Between a robot reducer's case and its motor plate, this housing holds the input shaft's bearings and a bath of grease; 1,500 are needed a year. From the neck face at 0, positive toward the case, it takes a 52 × 7 mm seal at 0.5, a floating 62 × 12 mm bearing at 13.5 and a located 68 × 15 mm bearing at 29.5, and meets the case at 75, on a 160 mm pilot 13 mm long, where a turning 125 mm flange reaches down to 54. Sixteen M8 host bolts on a 175 mm circle clamp it at 24 kN each through 15 mm washers, and two M8 screws on that circle hold the case; on the motor side six M6 screws on a 78 mm circle hold, over a 5 mm spacer with a 62.2 mm bore, a plate whose 62 H6 bore starts at −5 and must be centred, round a 54 mm ring that turns below −6, and grease is pumped in from this side.

Each bolt presses 24,000 N on 108 mm² of washer face, as the flange's 1 mm chamfer runs under the washer's rim, or 222 MPa. That needs heat-treated A356-T6, which suits gravity die casting.

The 21.5 mm flange takes the bolts. The cone below it ends at 159.5 mm, just inside the washers. A narrower ribbed cone with eight ribs, 4 to 6.3 mm thick, runs down to the neck.

Both bearing bores and the seal seat lie on one axis. The 68 mm bore steps down to 62, and that shoulder and a circlip groove locate the larger bearing; the smaller can float. Their hub stops at 51.5, which leaves 2.5 mm under the turning flange.

A 61.99 mm spigot reaches 8.5 mm out of the neck, so it enters the plate's bore by 3.5 mm. Its 56 mm bore clears the turning ring by 1 mm a side. The 9 mm floor is thick enough for an M10 × 1 grease port with an 8 mm plug. Three degrees of draft release the inner hub. The ribs run 33 mm along the pull, and parallel sides would drag in the die. Each side therefore has 2°, so that a rib grows from 4 mm at the neck to 6.3 mm at the floor.

CAD program (CadQuery, mm):

```python
"""Input housing."""

import math
import cadquery as cq

EDGE, LEAD = 1, 0.5  # chamfers on outer edges, and on seats and holes
PITCH = {6: 1, 8: 1.25, 10: 1.5, 14: 2}  # ISO coarse threads
CLEAR = {6: 6.6, 8: 9, 10: 11}
POINT = 140  # drill point
PLATE_T = 27.5
PLATE_TURN = -22.5
BOSS_H = 1
NECK_BORE = 62
NECK_PCD = 78
NECK_SCREWS = 6
NECK_SCREW = 6
NECK_SCREW_START, NECK_THREAD_DEPTH = 30, 14
SPACER_T = 5
SPIGOT_D, SPIGOT_BORE, SPIGOT_H = NECK_BORE - 0.01, 56, SPACER_T + 3.5
RIBBED_LOW_D, RIBBED_TOP_D, RIBBED_H = 91.5, 110.5, 35.5
CONE_LOW_D, CONE_TOP_D, CONE_H = 150.5, 159.5, 18  # the cone clears the 15 mm washers of the mounting bolts
FLANGE_D, HOUSING_FLANGE_T = 190, 21.5
RIBS, RIB_T, RIB_R, RIB_H = 8, 4, 65.5, 33
RIB_DRAFT = 2  # degrees on each side of a rib, which is RIB_T thick at its neck end
FLANGE_LOW = RIBBED_H + CONE_H
HOUSING_H = FLANGE_LOW + HOUSING_FLANGE_T
FLOOR_T, ROOM_LOW_D, ROOM_TOP_D, HUB_D, HUB_H, CAST_R, DRAFT = 9, 141, 146, 82, 7, 3, 3  # grease room and bearing hub
WEB_D, WEB_T = 45, 2  # the shoulder behind the input seal
PLUG_D = 10
INLET_R = 62  # grease goes in through the floor, and leaves by the output face
PILOT_D = 160
MOUNT_PCD, CASE_SCREW, CASE_SCREW_ANGLE = 175, 8, 78.75
MOUNT_HOLES = 16
REAR_PILOT_H = 13
FIXED = (40, 68, 15)
FLOATING = (40, 62, 12)
INPUT_SEAL = (38, 52, 7)
SEAL_SUNK = 0.5
HOUSING_CLIP = (2.5, 71, 2.65, 7.8, 6.1, 3, 9.2)
Z_SPACER = PLATE_T + BOSS_H
Z_HOUSING = Z_SPACER + SPACER_T
Z_FIXED = 63  # underside of the located input bearing; this and the two heights above count from the motor's face, the part's own z from the neck face


def section(*corners):
    """Half the section of a round piece, from corners (diameter, z) or (diameter, z, chamfer)."""
    ends = [cq.Vector(d / 2, z) for d, z, *_ in corners]
    points = []
    for i, (corner, end) in enumerate(zip(corners, ends)):
        if len(corner) == 3:
            for other in (ends[i - 1], ends[(i + 1) % len(ends)]):
                points.append(end + (other - end).normalized() * corner[2])
        else:
            points.append(end)
    return cq.Workplane("XZ").polyline(points).close()


def drill_depth(d, depth):
    return depth + 2 * PITCH[d]


def point_length(d):
    return d / 2 / math.tan(math.radians(POINT / 2))


def blind_thread(d, depth):
    """The room of a tapped hole under z = 0: countersink, thread, core hole and drill point."""
    core, drilled = d - PITCH[d], drill_depth(d, depth)
    return section(
        (0, 0), (d + 2 * LEAD, 0), (d, -LEAD), (d, -depth), (core, -depth), (core, -drilled), (0, -drilled - point_length(core))
    ).revolve(360, (0, 0), (0, 1))


FLOOR_Z = RIBBED_H + FLOOR_T
HUB_TOP = FLOOR_Z + HUB_H
PILOT_FLOOR = HOUSING_H - REAR_PILOT_H - LEAD
SEAL_TOP = SEAL_SUNK + INPUT_SEAL[2]
FIXED_SEAT = Z_FIXED - Z_HOUSING
RIBBED_SLOPE = (RIBBED_TOP_D - RIBBED_LOW_D) / RIBBED_H  # of the diameter


def rib_outline():
    low = RIBBED_H - RIB_H
    return (
        cq.Workplane("XZ")
        .polyline([(HUB_D / 2, low), ((RIBBED_LOW_D + RIBBED_SLOPE * low) / 2, low), (RIB_R, RIBBED_H), (HUB_D / 2, RIBBED_H)])
        .close()
    )


def make_rib():
    """A rib on +x, whose sides have draft: it thickens from the neck to the floor."""
    low, foot = RIBBED_H - RIB_H, RIB_T / 2 + RIB_H * math.tan(math.radians(RIB_DRAFT))
    drafted = (
        cq.Workplane("YZ")
        .polyline([(-RIB_T / 2, low), (RIB_T / 2, low), (foot, RIBBED_H), (-foot, RIBBED_H)])
        .close()
        .extrude(FLANGE_D / 2)
    )
    return rib_outline().extrude(RIB_T, both=True).intersect(drafted)


hub_foot, groove = HUB_D + 2 * HUB_H * math.tan(math.radians(DRAFT)), FIXED_SEAT + FIXED[2]
housing = section(
    (INPUT_SEAL[1], 0, LEAD), (SPIGOT_BORE, 0), (SPIGOT_BORE, -SPIGOT_H), (SPIGOT_D, -SPIGOT_H, LEAD), (SPIGOT_D, 0),
    (RIBBED_LOW_D, 0, LEAD), (RIBBED_TOP_D, RIBBED_H), (CONE_LOW_D, RIBBED_H, LEAD), (CONE_TOP_D, FLANGE_LOW),
    (FLANGE_D, FLANGE_LOW, EDGE), (FLANGE_D, HOUSING_H, EDGE), (PILOT_D, HOUSING_H, EDGE), (PILOT_D, PILOT_FLOOR),
    (ROOM_TOP_D, PILOT_FLOOR), (ROOM_LOW_D, FLOOR_Z), (hub_foot, FLOOR_Z), (HUB_D, HUB_TOP), (FIXED[1], HUB_TOP, LEAD),
    (FIXED[1], FIXED_SEAT), (FLOATING[1], FIXED_SEAT, LEAD), (FLOATING[1], SEAL_TOP + WEB_T), (WEB_D, SEAL_TOP + WEB_T),
    (WEB_D, SEAL_TOP), (INPUT_SEAL[1], SEAL_TOP),
).revolve(360, (0, 0), (0, 1))
housing = housing.edges("%CIRCLE").filter(lambda e: abs(e.Center().z - FLOOR_Z) < 0.01).fillet(CAST_R)

rib = make_rib().val()
housing = housing.union(
    cq.Workplane("XY").polarArray(0, PLATE_TURN, 360, RIBS).eachpoint(lambda loc: rib.moved(loc))
)
housing = housing.cut(
    cq.Workplane("XY", origin=(0, 0, groove)).circle(HOUSING_CLIP[1] / 2).extrude(HOUSING_CLIP[2])
)

top = cq.Workplane("XY", origin=(0, 0, HOUSING_H))
housing = housing.copyWorkplane(top).polarArray(MOUNT_PCD / 2, 0, 360, MOUNT_HOLES).hole(CLEAR[CASE_SCREW])
housing = housing.copyWorkplane(top).polarArray(MOUNT_PCD / 2, CASE_SCREW_ANGLE, 360, 2).hole(CLEAR[CASE_SCREW])
housing = housing.cut(
    cq.Workplane("XY", origin=(INLET_R, 0, RIBBED_H)).circle(PLUG_D / 2).extrude(FLOOR_T + CAST_R)
)

thread = blind_thread(NECK_SCREW, NECK_THREAD_DEPTH).rotate((0, 0, 0), (1, 0, 0), 180).val()
housing = housing.cut(
    cq.Workplane("XY")
    .polarArray(NECK_PCD / 2, PLATE_TURN + NECK_SCREW_START, 360, NECK_SCREWS)
    .eachpoint(lambda loc: thread.moved(loc))
)

result = housing
```
